A robot of about 1,250 kg is lifted by truck through four loops, two in line on each fork. This note covers the loop itself; 1,200 are needed a year.

The forks are 200 mm wide and 80 mm thick. Take the lower corner of the loop's outside, on the robot's side, as datum. An upright plate 10 mm thick meets the loop on the robot's side, and a 10 mm gusset runs under it for 232 mm outwards. An eye for slings sits on top, its two feet about 92 and 227 mm out.

Four loops should share the load at 3.1 kN each, but on uneven forks or slings two may carry it all, 6.2 kN each. The driver must find the opening easily.

A slice of rectangular hollow section is already a closed loop, so nothing has to be bent or joined at the corners. I use S235, 250 x 150 mm with a 12.5 mm wall, cut 50 mm long. 250 x 110 is not a stock size, and 250 x 100 would be only 75 mm high inside with this wall, too low for an 80 mm fork.

The opening is 225 x 125 mm, which leaves 25 mm of side play and 45 mm of height for the forks. A 200 mm fork presses near the side walls, so the top wall bends little: 3.1 kN x 18.75 mm / 1,302 mm³ = 45 MPa with only two loops loaded, or up to about 67 MPa with the fork hard against one side.

Slings are harder on it, because one foot of the eye stands well away from the walls. Four slings on a stiff robot cannot be trusted to pull evenly, so two eyes must be able to carry all. An 8 mm top wall would then see 210 to 360 MPa, depending on how stiff its corners are, and could yield, at 235 MPa. At 12.5 mm it sees at most 2.46 kN x 76 mm / 1,302 mm³ = 144 MPa, so two loops alone are enough for slings as well as for forks.

The section is hot-finished, as cold-formed corners are rounder still. Even so its corners may be 25 mm round, which ends the flat top 225 mm out. I therefore ask the eye's designer to move the eye 10 mm towards the robot, with its feet about 82 and 217 mm out, to keep the outer one off the corner, and to set it on the loop's top, 150 mm above the datum. The flat underside ends 225 mm out too, so the gusset's weld stops 7 mm short of its tip.

There are no holes. The flat outside takes plate, gusset and eye by welding, and the loop is painted with them.

The model, in build123d:

```python
"""Pocket ring, drawn about its middle: x points away from the robot, y up and z along the forks.

The brief's datum, the lower corner on the robot's side, is at x = -125, y = -75.
"""

from typing import NamedTuple
from build123d import *

PITCH = {3: 0.5, 4: 0.7, 5: 0.8, 6: 1, 8: 1.25, 10: 1.5, 12: 1.75, 16: 2, 17: 1, 20: 2.5, 22: 1.5, 23: 1, 32: 1.5, 40: 1.5, 45: 1.5}
TAP_DRILL = {3: 2.5, 4: 3.3, 5: 4.2, 6: 5, 8: 6.8, 10: 8.5, 12: 10.2, 16: 14, 20: 17.5}
LEFT = (0, 1, 0)
AHEAD = (1, 0, 0)


def facing(point, way):
    """The place at point whose z points along way."""
    return Location(Plane(origin=point, x_dir=LEFT if abs(way[0]) > 0.9 else AHEAD, z_dir=way))


def revolved(points):
    """The solid of an outline (diameter, z) about z."""
    return Solid.revolve(Face(Wire.make_polygon([(d / 2, 0, z) for d, z in points])), 360, Axis.Z)


def core_drill(holes):
    """The drill that goes ahead of a tap or a reamer."""
    return {"tap": TAP_DRILL.get(holes.d), "ream": round(holes.d) - (0.5 if holes.d > 8 else 0.2)}.get(holes.kind, holes.d)


def hole_depth(holes):
    """How deep the drill's full diameter goes."""
    return holes.depth + (0 if holes.through else 3 * PITCH[holes.d] if holes.kind == "tap" else holes.under)


def drilled(*groups):
    """What drills, taps and reamers take away."""
    tools = []
    for h in groups:
        core = core_drill(h)
        if h.through:
            outline = [(h.d, h.depth + 1), (0, h.depth + 1)]
        elif h.kind == "spot":
            outline = [(h.d, h.depth), (0, h.depth)]
        else:
            corners = dict.fromkeys([(h.d, h.depth), (core, h.depth), (core, hole_depth(h))])
            outline = [*corners, (0, hole_depth(h) + 0.3 * core)]
        rim = h.sink or (h.d + 1) * (h.kind == "ream")
        mouth = [(0, -1), (rim, -1), (rim, 0), (h.d, (rim - h.d) / 2)] if rim else [(0, -1), (h.d, -1)]
        tool = revolved(mouth + outline)
        tools += [tool.moved(facing(p, h.way)) for p in h.at]
    return tools


class Bar(NamedTuple):
    """A sawn length of flat bar or, with a wall, of hollow section, along z about the origin."""
    w: float
    h: float
    length: float
    wall: float = 0
    holes: list = []


POCKET_DEPTH = 50
POCKET_RING = Bar(250, 150, POCKET_DEPTH, 12.5)  # hot-finished stock section; its wall lets two eyes carry the robot
bar = POCKET_RING

with BuildPart() as piece:
    with BuildSketch():
        if bar.wall:
            RectangleRounded(bar.w, bar.h, 2 * bar.wall)
            RectangleRounded(bar.w - 2 * bar.wall, bar.h - 2 * bar.wall, bar.wall, mode=Mode.SUBTRACT)
        else:
            Rectangle(bar.w, bar.h)
    extrude(amount=bar.length / 2, both=True)
    if bar.holes:
        add(drilled(*bar.holes), mode=Mode.SUBTRACT)

result = piece.part
```
